This part holds the still half of a servo motor's optical encoder true to the shaft, at up to 85 °C. Heights start at the bracket's platform; angles run from +x. The bracket offers a 32 mm boss, 1.8 high, M2.5 threads at radius 20.4 (60, 180, 300 degrees) and a 2.2 mm hole at 90. Round the boss, the platform is a ring 36.9 mm across, with 5.9 mm wide lugs under these threads and this hole only. A 13 mm hub turns inside, with a 30 mm glass disc whose underside is at 10.3. Below it, at radius 13 and 270 degrees, a 6 × 5 × 1 mm slit plate needs its top at 10.1 and 0.2 mm of setting travel; the LED's 4.7 mm can starts at 4.3. Its legs, 2.54 mm apart, rise at radius 19.3 into a socket under the circuit board. The board lies at 12.6, with screws at radius 18.8 (0, 120, 240 degrees) and 1.53 mm locating holes at 150 and 330. The room's walls lean in from 23.4 mm radius. Yearly: 60,000.

The gap between slit plate and disc is 0.2 mm, so the material must hold its size when warm. PPS with 40% glass does, and moulding gives all the seats at once.

The body is a skirt with a deck, 1.5 mm thick. It fits the boss with 0.1 mm of play, enough to true it before three feet are screwed down. A 2 mm peg marks the right way round but doesn't enforce it alone: turned by 120 degrees, the feet still meet their threads, and the peg hangs free, 1 mm outside the platform's ring. So two more feet, at 210 and 330 degrees, each have a 3 mm stop, 1.5 long, at radius 20.4. With the support the right way round, both stops hang 0.45 mm outside the ring; turned wrongly, one of them lands on the lug round the 2.2 mm hole and keeps the support off its seat. The deck is at 9.6, 0.7 below the disc, and its 19 mm bore clears the hub. A pocket 0.5 mm deep and 0.2 larger all round seats the slit plate. Under it, a sleeve holds the LED, with a 3.2 mm aperture above.

Three hollow pillars carry the board's screws. Two 1.5 mm pegs on ribs locate the board with 0.03 mm of play, so sensor and slits share one reference. A notch lets the LED's legs out, and a guide with two funnels steers them up into the socket.

The part in build123d (millimetres):

```python
"""Encoder support. z counts from the motor's mounting face; the bracket's platform lies at z = 75.5."""

import math
from build123d import *

DRAFT = 1.5  # degrees, where a call gives no angle; here each gives its own
POCKET_DRAFT = 3
LEAD_IN = 0.4
CLEARANCE = {2: 2.4, 2.5: 2.9, 3: 3.4}
PLATFORM_Z = 75.5
BOSS_D = 32
BOSS_Z = 77.3
TRACK_R = 13
SLIT_PLATE = (6, 5, 1)
SLIT_Z = 84.6
SLIT_TRAVEL = 0.2  # each way on its seat, for setting it
DECK_Z = 85.1
DECK_BORE = 19
SKIRT_PLAY = 0.1
SUPPORT_WALL = 1.5
SUPPORT_DRAFT = 1
FOOT_CIRCLE_R = 20.4
FOOT = (5.4, 2)  # width, thickness
FOOT_ANGLE = 60
FOOT_THREAD = 2.5
PEG = (2, 1.5)
STOP = (3, 1.5)  # too wide for the peg's hole
STOP_ANGLES = (210, 330)  # turned wrongly, one stop lands on the peg's lug
PILLAR_CIRCLE_R = 18.8
PILLAR_D = 5.2
PILLAR_PILOT = (1.85, 7)
PILLAR_CORE = (2.4, 7)
BOARD_PEG = (1.5, 3)
BOARD_PEG_ANGLE = 150
PEG_RIB_W = 2.6
LED_Z = 79.8
LED_CAN = (4.7, 3, 1.2)  # TO-46: diameter, length, lens
LED_LEG = (0.45, 2.54, 2, 19.3)  # wire, pitch, drop, radius at which it rises
LED_SLEEVE_D = 6.6
APERTURE_D = 3.4
LEG_NOTCH_W = 6.2
LEG_GUIDE = (5.2, 3.6, 1.4)  # width, height, reach beyond the legs
LEG_FUNNEL = (1.3, 1)
BOARD_Z = 88.1
ROOT_FILLET = 0.6  # inside corners of mouldings
ON_FLOOR = (Align.CENTER, Align.CENTER, Align.MIN)
HANGING = (Align.CENTER, Align.CENTER, Align.MAX)


def polar(radius, angle):
    return radius * math.cos(math.radians(angle)), radius * math.sin(math.radians(angle))


def ring(radius, count, first):
    return [polar(radius, first + k * 360 / count) for k in range(count)]


FOOT_HOLES = ring(FOOT_CIRCLE_R, 3, FOOT_ANGLE)
PILLARS = ring(PILLAR_CIRCLE_R, 3, 0)
PEG_AT = (0, FOOT_CIRCLE_R)
LUGS = [Rot(0, 0, math.degrees(math.atan2(y, x))) for x, y in (*FOOT_HOLES, PEG_AT)]
BOARD_PEGS = ring(PILLAR_CIRCLE_R, 2, BOARD_PEG_ANGLE)
LEG_HOLES = [(side * LED_LEG[1] / 2, -LED_LEG[3]) for side in (-1, 1)]


def outline(corners, plane=Plane.XY):
    """A face through corners (x, y) or (x, y, radius)."""
    turning = sum(a[0] * b[1] - a[1] * b[0] for a, b in zip(corners, corners[1:] + corners[:1]))
    with BuildSketch(plane) as face:
        with BuildLine():
            Polyline([c[:2] for c in (corners if turning > 0 else corners[::-1])], close=True)
        make_face()
        for x, y, radius in (c for c in corners if len(c) > 2):
            fillet(face.vertices().sort_by_distance((x, y, 0))[0], radius)
    return face.sketch


def level(z):
    return Plane.XY.offset(z)


def downward(z):
    return Plane((0, 0, z), x_dir=(1, 0, 0), z_dir=(0, 0, -1))


def half_section(corners):
    """A face through corners (radius, z), to be revolved about z."""
    return outline(corners, Plane.XZ)


def box_corners(x0, x1, y0, y1, *radius):
    return [(x0, y0, *radius), (x1, y0, *radius), (x1, y1, *radius), (x0, y1, *radius)]


def drafted(corners, z, height, angle=DRAFT):
    """An extrusion that narrows away from z; it hangs below z if height is negative."""
    with BuildPart() as prism:
        extrude(outline(corners, level(z)), height, dir=(0, 0, 1))
        draft(prism.faces().filter_by(Plane.XY, reverse=True), level(z) if height > 0 else downward(z), angle)
    return prism.part


def peg(d, height, angle, radius=0):
    """A drafted round post that stands on z = 0."""
    with BuildPart() as post:
        Cone(d / 2, d / 2 - height * math.tan(math.radians(angle)), height, align=ON_FLOOR)
        if radius:
            fillet(post.edges().sort_by(Axis.Z)[-1], radius)
    return post.part


def support_section():
    """The encoder support's skirt and deck: corners of the inside, then of the outside."""
    lean = math.tan(math.radians(SUPPORT_DRAFT))
    bore, under = (BOSS_D + SKIRT_PLAY) / 2, DECK_Z - SUPPORT_WALL
    inside = [(DECK_BORE / 2, under), (bore - (under - BOSS_Z) * lean, under, ROOT_FILLET), (bore, BOSS_Z), (bore, PLATFORM_Z + LEAD_IN), (bore + LEAD_IN, PLATFORM_Z)]
    outside = [(bore + SUPPORT_WALL, PLATFORM_Z), (bore + SUPPORT_WALL - (DECK_Z - PLATFORM_Z) * lean, DECK_Z, 0.5), (DECK_BORE / 2 + SUPPORT_WALL * lean, DECK_Z)]
    return inside, outside


def leg_notch():
    """The notch in the support's skirt through which the LED's legs come out."""
    return drafted(box_corners(-LEG_NOTCH_W / 2, LEG_NOTCH_W / 2, -LED_LEG[3] - 2 * LEG_GUIDE[2], -TRACK_R), PLATFORM_Z, LED_Z - PLATFORM_Z, POCKET_DRAFT)


inside, outside = support_section()
led, side, root, toe = (0, -TRACK_R), FOOT[0] / 2, (BOSS_D + SUPPORT_WALL) / 2, FOOT_CIRCLE_R + FOOT[0] / 2
foot = [(root, -side), (toe, -side, side - 0.2), (toe, side, side - 0.2), (root, side)]
with BuildPart() as support:
    revolve(half_section(inside + outside), Axis.Z)
    with Locations(*LUGS, *[Rot(0, 0, a) for a in STOP_ANGLES]):
        add(drafted(foot, PLATFORM_Z, FOOT[1], SUPPORT_DRAFT))
    with Locations((*PEG_AT, PLATFORM_Z)):
        Cone(PEG[0] / 2 - 0.1, PEG[0] / 2, PEG[1], align=HANGING)
    with Locations(*[(x, y, PLATFORM_Z) for x, y in PILLARS]):
        add(peg(PILLAR_D, BOARD_Z - PLATFORM_Z, SUPPORT_DRAFT))
        add(peg(*PILLAR_CORE, SUPPORT_DRAFT), mode=Mode.SUBTRACT)
    with Locations(*[Location((x, y, BOARD_Z), (180, 0, 0)) for x, y in PILLARS]):
        add(peg(*PILLAR_PILOT, SUPPORT_DRAFT / 2), mode=Mode.SUBTRACT)
    with Locations(*[(x, y, PLATFORM_Z) for x, y in FOOT_HOLES]):
        Cylinder(CLEARANCE[FOOT_THREAD] / 2, FOOT[1], align=ON_FLOOR, mode=Mode.SUBTRACT)
    with PolarLocations(0, 2, BOARD_PEG_ANGLE):
        add(drafted(box_corners(root, PILLAR_CIRCLE_R + PEG_RIB_W / 2, -PEG_RIB_W / 2, PEG_RIB_W / 2, ROOT_FILLET), PLATFORM_Z, BOARD_Z - PLATFORM_Z, SUPPORT_DRAFT))
    with Locations(*[(*polar(FOOT_CIRCLE_R, a), PLATFORM_Z) for a in STOP_ANGLES]):
        Cone(STOP[0] / 2 - 0.1, STOP[0] / 2, STOP[1], align=HANGING)
    with Locations(*[(x, y, BOARD_Z) for x, y in BOARD_PEGS]):
        add(peg(*BOARD_PEG, SUPPORT_DRAFT / 2, LEAD_IN))
    width, height, reach = LEG_GUIDE
    add(drafted(box_corners(-width / 2, width / 2, -LED_LEG[3] - reach, -BOSS_D / 2, ROOT_FILLET), LED_Z, height, SUPPORT_DRAFT))
    with Locations(*[(x, y, LED_Z) for x, y in LEG_HOLES]):
        Cone(LEG_FUNNEL[0] / 2, LEG_FUNNEL[1] / 2, height, align=ON_FLOOR, mode=Mode.SUBTRACT)
    half = LED_SLEEVE_D / 2
    sleeve = [(-half, half - TRACK_R, half - 0.1), (half, half - TRACK_R, half - 0.1), (half, -BOSS_D / 2 - 0.3), (-half, -BOSS_D / 2 - 0.3)]
    add(drafted(sleeve, DECK_Z - SUPPORT_WALL, LED_Z - DECK_Z + SUPPORT_WALL, SUPPORT_DRAFT))
    with Locations((*led, LED_Z)):
        add(peg(LED_CAN[0] + 0.15, LED_CAN[1] + LED_CAN[2], SUPPORT_DRAFT / 2), mode=Mode.SUBTRACT)
        add(peg(APERTURE_D, SLIT_Z - LED_Z, SUPPORT_DRAFT), mode=Mode.SUBTRACT)
    with Locations((*led, SLIT_Z)):
        Box(SLIT_PLATE[0] + 2 * SLIT_TRAVEL, SLIT_PLATE[1] + 2 * SLIT_TRAVEL, DECK_Z - SLIT_Z, align=ON_FLOOR, mode=Mode.SUBTRACT)
    add(leg_notch(), mode=Mode.SUBTRACT)

result = support.part
```
